In a hollow robot joint this part centres the gear's fixed ring on the motor axis, carries the rotor shaft's front bearing and keeps gear grease out of the motor. Heights run toward the gear from the front face of the motor housing's wall.

- Wall: 3.5 mm thick, 54 mm bore, six M2.5 threads right through it on a 61 mm circle.
- Gear ring: 69 mm bore from 1 to 3.65 mm. There a thin diaphragm leads in to a fixed cup of 50 mm bore, which flexes up to 0.2 mm inward.
- Bearing 35 x 44 x 5 mm: from 4.5 to 9.5 mm, pressed forward by a wave spring 1.5 mm high, 40 N.
- Shaft: 3,025 rpm, with a 38 mm seal land from -8 to +1.5 mm.

The gear ring must run within a few hundredths of the bearing. We need 1,000 a year.

Three diameters have to share one axis, so the part is turned from 6061 bar, with the gear's pilot and the bearing's seat cut in one chucking. The pilots are 53.98 and 68.98 mm, which leaves 0.02 mm play in the wall and in the gear ring.

The flange is 2.7 mm thick. Its six screws are countersunk, because the diaphragm is only 0.95 mm above it. The bearing stands in a hub 48 mm outside with a 2 mm wall. That leaves 1 mm to the cup all round, or 0.8 mm where the cup flexes in. The 44 mm seat is 6.5 mm deep, for the bearing and its spring.

A 38 x 48 x 4 mm lip seal goes in from the motor's side, against a 40 mm neck. An O-ring groove in the smaller pilot closes the second way for grease, between plate and wall. The third is along the six screws, which stand outside the O-ring and whose threads run right through the wall; they are set with anaerobic thread locker, which seals them. The part is clear anodised.

The part in build123d (millimetres):

```python
"""Adapter plate. Centres the gear ring (the flexspline's brim) on the motor, and holds the front bearing; its shaft seal, its O-ring and the locker on its screws keep the grease from the motor.

z = 0 is the face toward the motor, and z runs toward the gear; the front face of the housing's wall, from which the brief counts, lies at z = 3."""

from build123d import *

CLEAR = {2: 2.2, 2.5: 2.7, 3: 3.4}  # ISO 273
SUNK_HEAD = 2.24  # ISO 10642, in diameters
EDGE, LEAD_IN = 0.3, 0.5  # chamfers
GEAR_PLAY = 0.02
BRIM_BORE = 69
ADAPTER_GROOVE = (1.3, 0.75)
ADAPTER_GROOVE_Z = 0.8
SHAFT_SEAL = (38, 48, 4)
FRONT_BEARING = (35, 44, 5)
WALL_BORE = 54
ADAPTER_PILOT_H, ADAPTER_T, ADAPTER_H, ADAPTER_HUB_D, ADAPTER_NECK_D, SPRING_SEAT = 3, 2.7, 12.5, 48, 40, 6
ADAPTER_PCD, ADAPTER_SCREWS = 61, 6


def circle_of(diameter, angles, z=0, down=False):
    """Places on a bolt circle, each with its x outward; down turns them to face the rear."""
    return [Rot(0, 0, a) * Pos(diameter / 2, 0, z) * Rot(180 * down, 0, 0) for a in angles]


def evenly(count):
    return [k * 360 / count for k in range(count)]


def corners(rows):
    """The (radius, z) points of a closed half section given as rows (diameter, z) or (diameter, z, chamfer)."""
    points = [Vector(row[0] / 2, row[1]) for row in rows]
    result = []
    for k, (row, point) in enumerate(zip(rows, points)):
        neighbours = (points[k - 1], points[(k + 1) % len(points)])
        result += [point + (n - point).normalized() * row[2] for n in neighbours] if len(row) > 2 else [point]
    return [(p.X, p.Y) for p in result]


def section(rows):
    with BuildSketch(Plane.XZ) as sketch:
        with BuildLine():
            Polyline(corners(rows), close=True)
        make_face()
    return sketch.sketch


def ring_rows(bore, outside, height, z=0):
    return [(bore, z), (outside, z), (outside, z + height), (bore, z + height)]


ADAPTER_TOP = ADAPTER_PILOT_H + ADAPTER_T
ADAPTER_ROWS = [
    (SHAFT_SEAL[1], 0, LEAD_IN), (WALL_BORE - GEAR_PLAY, 0, EDGE), (WALL_BORE - GEAR_PLAY, ADAPTER_PILOT_H), (BRIM_BORE - GEAR_PLAY, ADAPTER_PILOT_H, EDGE),
    (BRIM_BORE - GEAR_PLAY, ADAPTER_TOP, LEAD_IN), (ADAPTER_HUB_D, ADAPTER_TOP), (ADAPTER_HUB_D, ADAPTER_H, LEAD_IN), (FRONT_BEARING[1], ADAPTER_H, EDGE),
    (FRONT_BEARING[1], SPRING_SEAT), (ADAPTER_NECK_D, SPRING_SEAT), (ADAPTER_NECK_D, SHAFT_SEAL[2]), (SHAFT_SEAL[1], SHAFT_SEAL[2])]

with BuildPart() as part:
    revolve(section(ADAPTER_ROWS), Axis.Z)
    revolve(section(ring_rows(WALL_BORE - 2 * ADAPTER_GROOVE[1], WALL_BORE, ADAPTER_GROOVE[0], ADAPTER_GROOVE_Z)), Axis.Z, mode=Mode.SUBTRACT)
    with Locations(circle_of(ADAPTER_PCD, evenly(ADAPTER_SCREWS), ADAPTER_TOP)):
        CounterSinkHole(CLEAR[2.5] / 2, SUNK_HEAD * 2.5 / 2, ADAPTER_T, 90)

result = part.part
```
